Design the belly of a camera quadcopter for dry rooms; it lets cooling air reach the boards and holds the battery's 17 mm wide latch, just ahead of y 61, against 5 N aft. In mm, x left, y aft, z up from the ground midway between the rotors, it meets the upper shell at z 28.5 on arcs through (±21.6, −80), (±20.9, 0), (±16.2, 72), nose y −74.5, screwed at (±17.2, −70.5), and frame bosses at z 16.6, (±17.2, −8) and (±9.5, 54.5); the frame fills the flanks between y ±45 above z 16.2. It carries 6 mm trunnions at y −62.4, z 28.5, whose 24 mm wide drum, 12.2 in radius and with a gear on its left end out to x 17.4, swings a lens 18 across, reaching 15.6 from that axis, straight down, 3 mm lamps at (±15, −39), an 8 mm square camera at (0, 3), a 7.6 mm button at (0, 25.5) and a board at z 15.5, holes (7.5, −29.5), (−7.5, −13.5); 100,000 yearly.

Many small parts sit in this shell, all loaded from above, so I mould it in ABS with a 1.2 mm wall and let their seats open toward the seam.

Six screws come from below through 3.5 mm wells and bear on 1.4 mm of plastic, which hides their heads. The nose slot is 27 mm wide, and its rear wall stands 13 mm behind the tilt axis. The drum, 12.2 mm in radius, clears that wall by 0.8 mm, and the lens is 9 mm in radius, so it can point straight down.

A cross wall 1.1 mm thick at y 61.1 catches the latch. Its foot is 1.4 mm thick; 17 mm of it alone would see 5 × 16 × 6 / (17 × 1.4²) = 14 MPa in bending, and the wall also joins both flanks. Behind it the floor is cut away for a finger.

The camera drops into an 8.3 mm square pocket over its window. Two bosses take the board's screws and two plain posts support its other corners. Slots, chevrons and round holes in the floor let air through.

The model, in CadQuery:

```python
"""Lower shell."""

import math
import cadquery as cq

SIDES = (1, -1)
PILOT = 1.35
CLEAR = 1.9
BOSS = 3.5
WELL = 3.5
DRAFT = 0.6  # bosses, ribs and core pins
CORNER_R, ROOT_R = 0.6, 0.4  # inside corners between walls, and at the roots of ribs and bosses
SHUT_OFF = 3.5  # lean of the edges at which cavity and core shut on each other
WALL = 1.2
SEAM, BELLY = 28.5, 10
NOSE, TAIL, BAY_MOUTH = -74.5, 66, 62.3
LOWER_MOUTH = (15.15, 65.73, 15.6)
PLAN = [(21.6, -80), (20.9, 0), (16.2, 72)]  # the flank at the seam is the arc through these
SPINE = [(72, 45.4), (10, 48.7), (-42, 47.4)]  # the back is the arc through these
NOSE_TOP, NOSE_BOTTOM, NOSE_R, NOSE_LEAN = 41.6, 16.8, (9, 7.5), (1, 0.35)  # radius and lean: above and below the seam
KEEL = [(-50, 12.5), (-22, BELLY), (50, BELLY), (72, 11.2)]
BILGE_IN, BILGE_TOP = 4.2, 15.2  # chamfer along the belly
CHEEK_FLAT, CHEEK_BEVEL, CHEEK_END = 17.8, 0.85, -36  # bevel: inset for each mm outward
SLOT_HALF, BROW_Y = 13.5, -49.4
WAIST, WAIST_GAP = 45, 0.2  # the frame forms the flanks from -WAIST to WAIST
CHEEK_SCREWS = [(s * 17.2, -70.5) for s in SIDES]
WAIST_SCREWS = [(s * 17.2, -8) for s in SIDES]
TAIL_SCREWS = [(s * 9.5, 54.5) for s in SIDES]
SEAT = 1.4  # plastic under the shell screws' heads
WELL_TOP = 16.6  # where the belly's wells meet the frame's bosses
PANEL_HALF, PANEL_Y, PANEL_Z = 9, (-36.5, -6.5), 10.6
VENT_PITCH, VENT_Y = (4.6, 8), -21.6
REAR_PANEL_Y, REAR_PANEL_Z = (33.5, 50), 11.2
LAMPS, LAMP_BOSS_D, LAMP_MOUTH, LAMP_SEAT = [(s * 15, -39) for s in SIDES], 9.6, 7.9, 12.5
PEG_X, PEG_Y, PEG_TIP = 14.8, -27.5, 5
PAD_X, PAD_Y, PAD_LENGTH, PAD_WIDTH, PAD_Z = 13.7, 33.5, 30, 7, 7.3
FLOW_Y, FLOW_SEAT, FLOW_RING_D = 3, 12.9, 8.2  # downward camera
WELL_RIM_D, BILGE_SLIT, TAIL_STRIP = 4.9, (16.9, 8), ((3.5, 10.5), (59.4, 61))
BUTTON_Y, BUTTON_D = 25.5, 7.6
DUCT_BOTTOM = 16.2
TILT_Y = -62.4
DRUM_HALF = 12
TRUNNION_D = 6
TRUNNION_PLAY = 0.2
STOP_Y = 4.9
STOP_REACH = 9.6
STOP_W = 3
CAMERA_W = 8
BARREL_D = 6.6
GEAR_X = (15.2, 17.4)
VIDEO_Z = 15.5
VIDEO_SCREWS = [(7.5, -29.5), (-7.5, -13.5)]


def slope(degrees):
    return math.tan(math.radians(degrees))


def posts(spots, d, tip, root, draft=DRAFT):
    """Round bosses or core pins along z: d across at the tip, growing toward the root."""
    high, way = abs(root - tip), math.copysign(1, root - tip)
    cones = [
        cq.Solid.makeCone(d / 2, d / 2 + high * slope(draft), high, cq.Vector(x, y, tip), cq.Vector(0, 0, way))
        for x, y in spots
    ]
    return cq.Workplane(obj=cq.Compound.makeCompound(cones))


def rib(xs, ys, tip, root, draft=DRAFT, corner=0):
    """A rib or a pocket's steel along z: xs by ys at the tip, growing toward the root."""
    grow = abs(root - tip) * slope(draft)
    sections = []
    for z, more in ((tip, 0), (root, grow)):
        section = cq.Sketch().rect(abs(xs[1] - xs[0]) + 2 * more, abs(ys[1] - ys[0]) + 2 * more)
        if corner:
            section = section.vertices().fillet(corner + more).reset()
        sections.append(section.moved(cq.Location((sum(xs) / 2, sum(ys) / 2, z))))
    return cq.Workplane().placeSketch(*sections).loft(ruled=True)


def pair(solid):
    """A feature and its mirror image on the other side."""
    return solid.mirror("YZ", union=True)


def turned(points):
    """A ring or hub about z from its (r, z) outline."""
    return cq.Workplane("XZ").polyline(points).close().revolve(360, (0, 0, 0), (0, 1, 0))


def prism(points, plane, half):
    """An outline on a plane, drawn out to both sides."""
    return cq.Workplane(plane).workplane(offset=-half).polyline(points).close().extrude(2 * half)


def within(edges, x=(-100, 100), y=(-100, 100), z=(-100, 100)):
    """The edges whose middles lie in the given spans of x, y and z."""
    return [
        e for e in edges
        if all(low <= at <= high for at, (low, high) in zip(e.positionAt(0.5).toTuple(), (x, y, z)))
    ]


def corners(steel, least=60, **spans):
    """The proud edges of the steel at which its surface turns by over least degrees."""
    solids, normals, found = steel.solids().vals(), {}, []
    for face in steel.faces().vals():
        for edge in within(face.Edges(), **spans):
            middle = edge.positionAt(0.5)
            normal = face.normalAt(middle).normalized()
            other = normals.setdefault(edge.hashCode(), normal)
            if math.degrees(normal.getAngle(other)) > least:
                # square to the bisector of a proud edge there is no steel
                beside = middle + (normal - other) * 0.01
                if not any(solid.isInside(beside) for solid in solids):
                    found.append(edge)
    return found


def flank(rows):
    """The body's plan, lofted through rows of (height, inset)."""
    sections = []
    for z, inset in rows:
        right = [(x - inset, y) for x, y in PLAN]
        left = [(-x, y) for x, y in right[::-1]]
        sections.append(
            cq.Workplane(origin=(0, 0, z))
            .moveTo(*right[0])
            .threePointArc(right[1], right[2])
            .lineTo(*left[0])
            .threePointArc(left[1], left[2])
            .close()
            .val()
        )
    return cq.Workplane(obj=cq.Solid.makeLoft(sections, True))


def side_view(inset):
    """The body's outline seen from the side, for the YZ plane."""
    outline = (
        cq.Workplane()
        .moveTo(*SPINE[0])
        .threePointArc(SPINE[1], SPINE[2])
        .polyline(
            [(NOSE + NOSE_LEAN[0], NOSE_TOP), (NOSE, SEAM), (NOSE + NOSE_LEAN[1], NOSE_BOTTOM), *KEEL],
            includeCurrent=True,
        )
        .close()
        .val()
    )
    view = cq.Face.makeFromWires(outline)
    for spot, radius in ((SPINE[2], 60), ((NOSE, NOSE_TOP), NOSE_R[0]), ((NOSE, NOSE_BOTTOM), NOSE_R[1]), (KEEL[0], 60), (KEEL[1], 60)):
        corner = min(view.Vertices(), key=lambda v: (v.Center() - cq.Vector(*spot)).Length)
        view = view.fillet2D(radius, [corner])
    outline = view.outerWire()
    if inset:
        outline = outline.offset2D(-inset, "intersection")[0]
    return cq.Sketch().face(outline)


def cheek_bevel(wall):
    """What the wide bevel takes off the left cheek; it runs out in a slanted facet."""
    sections = [
        side_view(round(out * CHEEK_BEVEL + wall * math.hypot(1, CHEEK_BEVEL), 2)).moved(cq.Location((0, 0, CHEEK_FLAT + out)))
        for out in (-0.9, 5)
    ]
    kept = cq.Workplane("YZ").placeSketch(*sections).loft(ruled=True)
    end = CHEEK_END + 1.6 * wall
    outline = [(CHEEK_FLAT - 0.8, -85), (CHEEK_FLAT + 4.9, -85), (CHEEK_FLAT + 4.9, end - 6.5), (CHEEK_FLAT - 0.8, end + 1.5)]
    return prism(outline, cq.Plane.XY((0, 0, SEAM)), 30).cut(kept)


def pad(inset):
    """The left landing pad under the tail."""
    return (
        cq.Workplane(origin=(PAD_X, PAD_Y - 2, PAD_Z + inset))
        .slot2D(PAD_LENGTH + 4 - 2 * inset, PAD_WIDTH - 2 * inset, 90)
        .extrude(8.5 - inset, taper=-1)
        .faces("<Z")
        .edges()
        .fillet(3 - inset)
        .intersect(rib((0, 30), (PAD_Y - PAD_LENGTH / 2 + 1.2 + inset, TAIL), PAD_Z - 1, 17, 5))  # its front is flat
    )


def behind(y):
    """All behind an end face at y, which leans in from the seam for draft."""
    return prism([(y - 0.45, 3), (90, 3), (90, 54), (y - 0.45, 54), (y, SEAM)], "YZ", 30)


def skin(wall):
    """The body below the seam as one solid; with a wall, the room inside it, open at the tail."""
    bilge = (BILGE_IN - 0.4) / (BILGE_TOP - BELLY)
    knee = BILGE_TOP + wall / 3
    body = (
        cq.Workplane("YZ")
        .workplane(offset=-30)
        .placeSketch(side_view(wall))
        .extrude(60)
        .intersect(flank([(knee - 8, 0.4 + 8 * bilge + wall), (knee, 0.4 + wall), (SEAM, wall)]))
    )
    if wall:  # the inside corner between belly and bilge
        low = within(body.edges().vals(), y=(NOSE, TAIL), z=(0, knee - 0.1))
        body = body.newObject([e for e in low if abs(e.positionAt(0.5).x) > PANEL_HALF]).fillet(WALL)
    body = body.cut(pair(cheek_bevel(wall)))
    # the camera's slot between the cheeks
    body = body.cut(rib((-SLOT_HALF - wall, SLOT_HALF + wall), (-90, BROW_Y + wall), SEAM, 5, 1, 0.8 + wall))
    # the belly's two vent panels and its landing pads
    return (
        body
        .union(rib((wall - PANEL_HALF, PANEL_HALF - wall), (PANEL_Y[0] + wall, PANEL_Y[1] - 3), PANEL_Z + wall, 15, 5, 1.6 - wall))
        .cut(rib((-PANEL_HALF - wall, PANEL_HALF + wall), (PANEL_Y[0] - wall, PANEL_Y[1] + wall), PANEL_Z + wall, 5, 5, 1.6 + wall))
        .cut(rib((-PANEL_HALF - wall, PANEL_HALF + wall), (REAR_PANEL_Y[0] - wall, REAR_PANEL_Y[1] + wall), REAR_PANEL_Z + wall, 5, 5, 1 + wall))
        .union(pair(pad(1.15 * wall)))
    )


def mouth(half, y, z):
    """The steel that shuts a shell's open end. From z to the seam its back and sides lean by SHUT_OFF, which leaves a lead-in on both walls."""
    lean, flare = slope(SHUT_OFF), slope(10)
    sections = []
    for run in (0, SEAM - z + 1):
        side = [(half + run * lean + reach * flare, reach) for reach in (-2.5, run * lean)]
        outline = side + [(-u, v) for u, v in side[::-1]]
        sections.append(cq.Wire.makePolygon([cq.Vector(u, y + v, z + run) for u, v in outline], close=True))
    return cq.Workplane(obj=cq.Solid.makeLoft(sections, True))


def waist(gap):
    """The part of the flanks that belongs to the frame."""
    half = [(WAIST + gap, DUCT_BOTTOM - gap), (WAIST + 0.7 + gap, SEAM), (WAIST - 0.7 + gap, 36)]
    return prism(half + [(-y, z) for y, z in half[::-1]], "YZ", 40)


def trunnion_seats():
    return cq.Workplane("YZ", origin=(-15.5, TILT_Y, SEAM)).circle((TRUNNION_D + TRUNNION_PLAY) / 2).extrude(31)


def tilt_stops():
    """A rib on each cheek behind the trunnion, from the seam down; the drum's lugs meet it."""
    return pair(rib((DRUM_HALF + 0.5, SLOT_HALF + 0.6), (TILT_Y + STOP_Y, TILT_Y + STOP_Y + STOP_W), SEAM - (STOP_REACH + 0.6), SEAM))


def lamp_boss():
    return turned([(0, LAMP_MOUTH), (3.1, LAMP_MOUTH), (LAMP_BOSS_D / 2 - 0.1, LAMP_MOUTH + 1.5), (LAMP_BOSS_D / 2 + 0.05, 15.5), (0, 15.5)])


def make_room():
    """The steel that forms the inside of the shell."""
    room = skin(WALL)
    room = room.newObject(corners(room, z=(0, SEAM - 0.1), y=(NOSE, BROW_Y + 2))).fillet(CORNER_R)
    socket = CAMERA_W / 2 + 0.15
    room = (
        room
        .cut(pair(rib((13, 23), (-80, CHEEK_SCREWS[0][1] + 2.75), SEAM + 1, 5, 0.5)))
        .cut(posts(WAIST_SCREWS + TAIL_SCREWS, WELL + 1.9, WELL_TOP, 5))
        .cut(pair(rib((WAIST_SCREWS[0][0], 23), (WAIST_SCREWS[0][1] - 2.2, WAIST_SCREWS[0][1] + 2.2), DUCT_BOTTOM - 0.4, 5)))
        .cut(rib((-20, 20), (BAY_MOUTH - WALL, BAY_MOUTH - 0.1), SEAM + 1, 5, 0.5))  # tail wall, which the pack's latch catches
        .cut(rib((GEAR_X[1] + 0.5, 23), (TILT_Y - 0.5, TILT_Y + 0.5), SEAM + 1, 5, 0.5))  # keeps the drum's gear on its key
        .cut(posts(VIDEO_SCREWS, BOSS, VIDEO_Z, 5))
        .cut(posts([(-x, y) for x, y in VIDEO_SCREWS], 1.6, VIDEO_Z, 5))
        .cut(rib((-socket - 1, socket + 1), (FLOW_Y - socket - 1, FLOW_Y + socket + 1), FLOW_SEAT + 1.8, 5))
        .union(rib((-socket, socket), (FLOW_Y - socket, FLOW_Y + socket), FLOW_SEAT, FLOW_SEAT + 3))
    )
    ring = turned([(2.6, 10.4), (3.65, 10.4), (3.75, 16), (0, 16), (0, LAMP_SEAT), (2.55, LAMP_SEAT)])
    for x, y in LAMPS:
        room = room.union(ring.translate((x, y, 0)))
    edges = corners(room, z=(0, SEAM - 0.1))
    room = room.newObject(within(edges, y=(REAR_PANEL_Y[1] + 2, TAIL))).fillet(CORNER_R)  # the tail's wall and bosses
    edges = corners(room, z=(0, SEAM - 0.1))
    roots = (
        within(edges, y=(NOSE, BROW_Y))
        + within(edges, y=(FLOW_Y - CAMERA_W, FLOW_Y + CAMERA_W), z=(0, FLOW_SEAT - 1))
        + within(edges, z=(0, BELLY + 0.5), y=(NOSE, 0))
    )
    return room.newObject(roots).fillet(ROOT_R)


def make_lower_shell():
    body = skin(0)
    shell = body
    for x, y in LAMPS:
        shell = shell.union(lamp_boss().translate((x, y, 0)))
    peg_tip = cq.Sketch().rect(2.4, 4.2).vertices().fillet(0.4).reset()
    peg_root = cq.Sketch().rect(3.6, 8.6).vertices().fillet(0.5).reset()
    peg = (
        cq.Workplane()
        .placeSketch(
            peg_tip.moved(cq.Location((PEG_X, PEG_Y + 0.8, PEG_TIP))),
            peg_root.moved(cq.Location((PEG_X, PEG_Y, 12))),
        )
        .loft(ruled=True)
    )
    shell = (
        shell
        .union(pair(peg))
        .cut(make_room())
        .union(tilt_stops())
        .cut(behind(TAIL))
        .cut(mouth(*LOWER_MOUTH))
        .cut(rib((-11.6, 11.6), (BAY_MOUTH + 0.12, 80), 12.6, 5))  # a finger reaches the latch between the fins
        .cut(waist(WAIST_GAP).cut(flank([(10, 1.9), (40, 1.9)])).cut(posts(WAIST_SCREWS, WELL + 1.6, WELL_TOP, 5)))
        .cut(trunnion_seats())
        # the wells of the belly's screws
        .cut(posts(CHEEK_SCREWS, WELL, SEAM - SEAT, 5, 0.5))
        .cut(posts(WAIST_SCREWS + TAIL_SCREWS, WELL, WELL_TOP - SEAT, 5, 0.5))
        .cut(posts(CHEEK_SCREWS, WELL_RIM_D, SEAM - 4, 5).cut(body.translate((0, 0, 0.6))))  # a sunk rim round each cheek's well
        .cut(rib((0.1 - SLOT_HALF, SLOT_HALF - 0.1), (-55, BROW_Y + 0.6), KEEL[0][1] + 0.8, 5, 3, 0.8))  # step along the slot's lower edge
        .cut(pair(rib(*TAIL_STRIP, BELLY + 0.8, 5, 3, 0.4)))
        .cut(pair(rib((BILGE_SLIT[0] - 0.8, BILGE_SLIT[0] + 0.8), (BILGE_SLIT[1] - 0.5, BILGE_SLIT[1] + 0.5), 15, 9, 1)))
        .cut(posts([(0, FLOW_Y)], BARREL_D, BELLY + (FLOW_RING_D - BARREL_D) / 2, BELLY - 0.5, 45))  # bevel round the downward lens
        .cut(posts(CHEEK_SCREWS, CLEAR, SEAM + 1, SEAM - 3))
        .cut(posts(WAIST_SCREWS + TAIL_SCREWS, CLEAR, WELL_TOP + 1, WELL_TOP - 3))
        .cut(posts(VIDEO_SCREWS, PILOT - 0.05, PANEL_Z + 0.7, VIDEO_Z + 1))
        .cut(posts(LAMPS, 3.1, 9, 14))
        .cut(posts(LAMPS, 4.4, LAMP_MOUTH + 1.2, 7, 5))
        .cut(posts([(0, FLOW_Y)], BARREL_D + 0.3, 9, 14))
        .cut(posts([(0, BUTTON_Y)], BUTTON_D + 0.5, 9, 13))
    )
    # vents
    chevron = (
        cq.Workplane()
        .polyline([(-4.2, 0.8), (0, -1.8), (4.2, 0.8), (4.2, 2), (0, -0.6), (-4.2, 2)])
        .close()
        .extrude(3.6)
        .val()
    )
    shell = (
        shell
        .cut(cq.Workplane(origin=(0, VENT_Y, 9)).rarray(*VENT_PITCH, 3, 4).rect(1.2, 3.4).extrude(3.6))
        .cut(cq.Workplane(origin=(0, -25.4, 9)).rarray(22, 1, 2, 1).rect(1.2, 5).extrude(3.6))
        .cut(cq.Workplane(origin=(0, 42, 9)).rarray(4.55, 5.6, 4, 2).circle(0.7).extrude(3.6))
        .cut(cq.Workplane(origin=(0, 13.6, 9)).rarray(15.6, 5, 2, 2).eachpoint(lambda loc: chevron.moved(loc), True))
    )
    pad_core = pad(0.45)
    for k in range(4):  # grooves across the pads
        y = PAD_Y + 5.6 * (k - 1.5)
        shell = shell.cut(pair(rib((9, 19), (y - 0.45, y + 0.45), BELLY - 0.2, 5, 3).cut(pad_core)))
    return shell


result = make_lower_shell()
```
